- Spacer that holds a delivery robot's electronics plate above a castor bracket.
- Datum: the bracket's top face, on the post's axis. The bracket is 4 mm thick there, with a 6.6 mm hole on the axis.
- The electronics plate's underside lies at 56 mm. It is 4 mm thick, also with a 6.6 mm hole on the axis.
- Both plates must come off again for service, each from its own side.
- Load: up to 150 N along the axis, either way, when someone pushes the robot's top; about 15 N across.
- Room: the bracket's flat top ends 15 mm from the axis, where its bend begins.
- Indoors, above a mopped floor.
- 3,200 a year.

The load is small, so the joint settles the shape. Each end needs a square face wider than a 6.6 mm hole and a thread for an M6 screw. I take 14 mm hexagon bar in free-cutting steel: it leaves 4 mm round the thread, and a spanner can hold it while either screw is tightened. Round bar would need flats milled on 3,200 pieces.

The bar is sawn, faced to 56 mm and tapped M6, 14 mm deep, at both ends. With the drill points, the two holes take 35 mm and leave 21 mm solid between them, so the screws never meet. Both ends are alike, and the post can't be fitted upside down. The corners are chamfered at each end, which leaves a round face 13.5 mm across, inside the bracket's flat. Zinc plating keeps off rust from mopping.

CAD program (build123d, mm):

```python
"""Lower post."""

from build123d import *

PITCH = {2: 0.4, 3: 0.5, 4: 0.7, 5: 0.8, 6: 1.0, 8: 1.25, 10: 1.5}
LOWER_POST_L = 56
POST_FLATS, POST_CHAMFER, POST_THREAD = 14, 1.25, 14
MIN = (Align.CENTER, Align.CENTER, Align.MIN)


def from_below(x, y, z=0):
    return Location((x, y, z), (180, 0, 0))


def blind_thread(size, depth):
    """A tapped blind hole that goes down from z = 0, with its drilled end and point."""
    core, drilled = (size - PITCH[size]) / 2, depth + 2 * PITCH[size]
    with BuildPart() as hole:
        with BuildSketch(Plane.XZ):
            Polygon((0, 0), (0, -drilled - 0.6 * core), (core, -drilled), (core, -depth), (size / 2, -depth), (size / 2, 0), align=None)
        revolve(axis=Axis.Z)
    return hole.part


length = LOWER_POST_L

with BuildPart() as part:
    Cylinder(POST_FLATS / 2 + POST_CHAMFER, length, align=MIN)
    chamfer(part.edges().filter_by(GeomType.CIRCLE), POST_CHAMFER + 0.25)
    with BuildSketch():
        RegularPolygon(POST_FLATS / 2, 6, major_radius=False)
    extrude(amount=length, mode=Mode.INTERSECT)
    with Locations(from_below(0, 0), Pos(0, 0, length)):
        add(blind_thread(6, POST_THREAD), mode=Mode.SUBTRACT)

result = part.part
```
